A tow tractor's frame needs its left wall, 100 a year, with the inner face 220 mm from the centreline. Positions are (rearward from the steering axis, up from the ground). It joins 5 mm battery walls that start at 249 and 612 mm, a 10 mm rear plate at 850, a mast deck from 612 to 692 with its top at height 400, the floor's top at 110 and a belly plate at 80 to 100. Forward of the front wall lies a 10 mm nose deck, its top at 332, which carries the steering head and leans under a 330 Nm moment; the body narrows there. The rear axle's 98 mm flange passes freely at (770, 150). A 2 mm mudguard of 167 mm inner radius round that point adjoins it outside. M8 screws arrive for battery straps at (330, 376) and (520, 376), and for the wheel guard at (929, 116) and (929, 152). An M4 screw at (852, 275) holds the clamp of a corner scanner's lead on the inner face. Half of a 5 kN hitch jerk runs through it.

One 8 mm S235 plate runs from the tail to the steering head, so the hitch pull and the nose load meet in a single piece. It is cut by laser and bent once.

The bend deals with the nose deck. Forward of 208 mm the plate turns 34° inward and runs on for 225 mm as a cheek, standing on the deck. It is 68 mm high at the bend and 26 mm at the tip, so it is deepest where the moment is greatest. It ends beside the steering axis and works as a rib.

The axle's opening is 116 mm across with a flat at height 98. That leaves 9 mm round the flange and 3 mm under it, so the axle can't bear on the plate.

The rear edge follows a 172 mm radius round the axle, 3 mm outside the mudguard's outer face, which gives its weld a ledge. A window of 270 × 160 mm in the battery bay takes out 2.7 kg. The strap holes are tapped M8 and have 8 mm of thread. The clamp's hole is tapped M4.

The part in build123d (millimetres):

```python
"""Left side plate."""

from math import cos, radians, sin
from build123d import *

WHEELBASE = 770
REAR_R = 150
CLEAR = {3: 3.4, 4: 4.5, 5: 5.5, 6: 6.6, 8: 9, 10: 11}
THIN, PLATE, THICK = 5, 8, 10
FLOOR_Z = 110
SIDE_TOP = 400
SIDE_BOTTOM = 100
SIDE_R = 172
FRONT_WALL_Y = 249
MID_WALL_Y = 612
MAST_DECK_END = 692
DECK_Z = 322
AXLE_WAY, AXLE_WAY_FLOOR = 116, SIDE_BOTTOM - 2  # the rear axle passes the side plates without touching them
CHEEK_Y, CHEEK_TURN, CHEEK_L, CHEEK_TIP, CHEEK_BEND = 208, 34, 225, 26, 12
GUARD_YS = (584, 950)
GUARD_SCREW_IN = 21
GUARD_SCREW_ZS = (116, 152)
BATTERY_Y = (FRONT_WALL_Y + THIN + MID_WALL_Y) / 2
STRAP_YS = (330, 520)
STRAP_SCREW_Z = 376
CABLE_CLAMP_SCREW = 12
INNER_CLAMP_AT = (840, 275)  # on each side plate, for the corner scanner's lead
UP = (Align.CENTER, Align.CENTER, Align.MIN)
DECK_TOP = DECK_Z + THICK


def polar(radius, angle):
    return radius * cos(radians(angle)), radius * sin(radians(angle))


def rod(diameter, z0, z1, at=((0, 0),), mode=Mode.ADD):
    with Locations(*[(x, y, min(z0, z1)) for x, y in at]):
        Cylinder(diameter / 2, abs(z1 - z0), align=UP, mode=mode)


def drill(diameter, z0, z1, at=((0, 0),)):
    rod(diameter, z0, z1, at, Mode.SUBTRACT)


def flange(a, b, leaf, thickness, radius, angle=90):
    """A flange bent down from the edge a to b of a sheet that lies on z = 0, left of that edge. leaf: its far corners, as (along, out)."""
    a, b, up = Vector(a), Vector(b), Vector(0, 0, thickness)
    along = (b - a).normalized()
    out, axis = along.cross(Vector(0, 0, 1)), Axis(a - Vector(0, 0, radius), along)
    bend = Solid.revolve(Face(Wire.make_polygon([a, b, b + up, a + up])), angle, axis)
    flat = Solid.extrude(Face(Wire.make_polygon([a, *(a + along * s + out * reach for s, reach in leaf), b])), up)
    return [bend, flat.rotate(axis, angle)]


def guard_screws():
    return [(GUARD_YS[1] - GUARD_SCREW_IN, z) for z in GUARD_SCREW_ZS]


def on_axle(points):
    return [(WHEELBASE + y, REAR_R + z) for y, z in points]


cheek_h, arch = SIDE_TOP - DECK_TOP, on_axle([polar(SIDE_R, 52), polar(SIDE_R, 7)])
with BuildSketch() as axle_way:
    with Locations((WHEELBASE, REAR_R)):
        Circle(AXLE_WAY / 2)
    split(bisect_by=Plane.XZ.offset(-AXLE_WAY_FLOOR), keep=Keep.BOTTOM)
with BuildPart() as plate:
    with BuildSketch():
        with BuildLine():
            Polyline(arch[0], (MAST_DECK_END + 30, SIDE_TOP), (CHEEK_Y, SIDE_TOP), (CHEEK_Y, DECK_TOP), (FRONT_WALL_Y + THIN, DECK_TOP), (FRONT_WALL_Y + THIN, FLOOR_Z),
                     (MID_WALL_Y + THIN, FLOOR_Z), (MID_WALL_Y + 40, FLOOR_Z), (MID_WALL_Y + 60, SIDE_BOTTOM - 10), (GUARD_YS[1] - 90, SIDE_BOTTOM - 10),
                     (GUARD_YS[1] - 4, SIDE_BOTTOM), (GUARD_YS[1] - 4, arch[1][1]), arch[1])
            RadiusArc(arch[1], arch[0], -SIDE_R)
        make_face()
        with Locations((BATTERY_Y - 6, 262)):
            RectangleRounded(270, 160, 30, mode=Mode.SUBTRACT)
        add(axle_way.sketch, mode=Mode.SUBTRACT)
    extrude(amount=PLATE)
    add(flange((CHEEK_Y, SIDE_TOP), (CHEEK_Y, DECK_TOP), [(cheek_h - CHEEK_TIP, CHEEK_L), (cheek_h, CHEEK_L)], PLATE, CHEEK_BEND, CHEEK_TURN))
    drill(4, 0, PLATE, [(INNER_CLAMP_AT[0] + CABLE_CLAMP_SCREW, INNER_CLAMP_AT[1])])
    drill(8, 0, PLATE, [(y, STRAP_SCREW_Z) for y in STRAP_YS])
    drill(CLEAR[8], 0, PLATE, guard_screws())

result = plate.part
```
